A robot gripper lifts warm plastic mouldings by vacuum. This part seals between its holder and the work. Heights are from the holder's seat.

- Seat: flat, 24 mm across, with a central M6 thread.
- Hollow M6 screw, entering from the work side, through which the air is drawn: head 10 mm across and 2.5 mm high. When tight, the head's underside stops at 4.8 mm. The joint there must be airtight.
- The screw head must stay clear of the work.
- Load: 20.6 N straight off the seat at 66.7 kPa of vacuum, with a factor of four on the area inside the rim.
- Work: smooth, up to 2.5 degrees out of square. The part may spread to 44 mm across when pressed flat.
- Free height up to 15 mm; the work may be drawn in by up to 6 mm.
- Mass up to 8 g.
- Contact at up to 120 °C, dry, with no dark marks.
- 20,000 a year.

Four times 20.6 N at 66.7 kPa needs a circle 39.7 mm across, so the rim is 40 mm. Pressed flat, it spreads to about 41.3 mm.

Unpigmented silicone takes the heat and leaves no black. It is compression moulded in one piece, parting at the rim's outer diameter below a 0.5 mm bevel, so flash stays off the sealing edge.

The screw stops at 4.8 mm, so 5.7 mm of rubber under its head is squeezed 16% and seals. The 11 × 3.3 mm counterbore sinks the head 1.7 mm below the free floor, which leaves room for the floor to sink as the screw squeezes the hub.

The cup is 4 mm deep. Tilt uses 1.7 mm of that, and the flat floor then stops the work. The skirt thins from about 2.4 mm at its R1.5 root to 0.9 mm at the edge, so the lip settles easily and the root springs it back. The hub has 1 degree of draft; the bore has none, as soft rubber strips off the core.

CAD program (build123d, mm):

```python
"""Pad."""

import math
from build123d import *

RIM_D = 40
HEIGHT = 13
RIM_BEVEL = 0.5  # falls outward at 45 degrees from the sealing edge
RIM_LAND = 0.3  # upright band below the bevel
CUP_DEPTH = 4  # the lip's stroke, until the floor meets the work
FLOOR_D = 22
HUB_D = 24  # under the skirt
HUB_DRAFT = 1  # degrees
HUB_HEIGHT = 7  # up to the skirt's underside
ROOT_R = 1.5  # blend from hub to skirt
FOOT_R = 0.5
COUNTERBORE_D = 11  # the diameter of DIN 974-1 for M6
COUNTERBORE_DEPTH = 3.3  # for a low head only
COUNTERBORE_R = 0.3
BORE_D = 6  # locates on the M6 shank, without sealing on it; runs plain through to the back
MOUTH_R = 0.3  # where the bore leaves the shoulder: leads the screw in from the cup side
LEAD_IN = 0.5  # at the back of the bore
FLOOR_Z = HEIGHT - CUP_DEPTH
SHOULDER_Z = FLOOR_Z - COUNTERBORE_DEPTH
SEAL_D = RIM_D - 2 * RIM_BEVEL
RIM_Z = HEIGHT - RIM_BEVEL
FOOT_D = HUB_D - 2 * HUB_HEIGHT * math.tan(math.radians(HUB_DRAFT))


def circle_at(part, diameter, z):
    """The circular edge of that diameter at that height."""
    return [e for e in part.edges().filter_by(GeomType.CIRCLE) if math.dist((2 * e.radius, e.arc_center.Z), (diameter, z)) < 0.01]


with BuildPart() as pad:
    # Hub, and the skirt that tapers from its root to the lip
    with BuildSketch(Plane.XZ):
        with BuildLine():
            Polyline(
                (0, 0),
                (FOOT_D / 2, 0),
                (HUB_D / 2, HUB_HEIGHT),
                (RIM_D / 2, RIM_Z - RIM_LAND),
                (RIM_D / 2, RIM_Z),
                (SEAL_D / 2, HEIGHT),
                (FLOOR_D / 2, FLOOR_Z),
                (0, FLOOR_Z),
                close=True,
            )
        make_face()
    revolve(axis=Axis.Z)
    fillet(circle_at(pad, HUB_D, HUB_HEIGHT), ROOT_R)
    fillet(circle_at(pad, FOOT_D, 0), FOOT_R)

    # Stepped bore: the screw's head lies sunk below the floor
    with Locations((0, 0, FLOOR_Z)):
        CounterBoreHole(BORE_D / 2, COUNTERBORE_D / 2, COUNTERBORE_DEPTH)
    fillet(circle_at(pad, COUNTERBORE_D, FLOOR_Z) + circle_at(pad, COUNTERBORE_D, SHOULDER_Z), COUNTERBORE_R)
    fillet(circle_at(pad, BORE_D, SHOULDER_Z), MOUTH_R)
    chamfer(circle_at(pad, BORE_D, 0), LEAD_IN)

result = pad.part
```
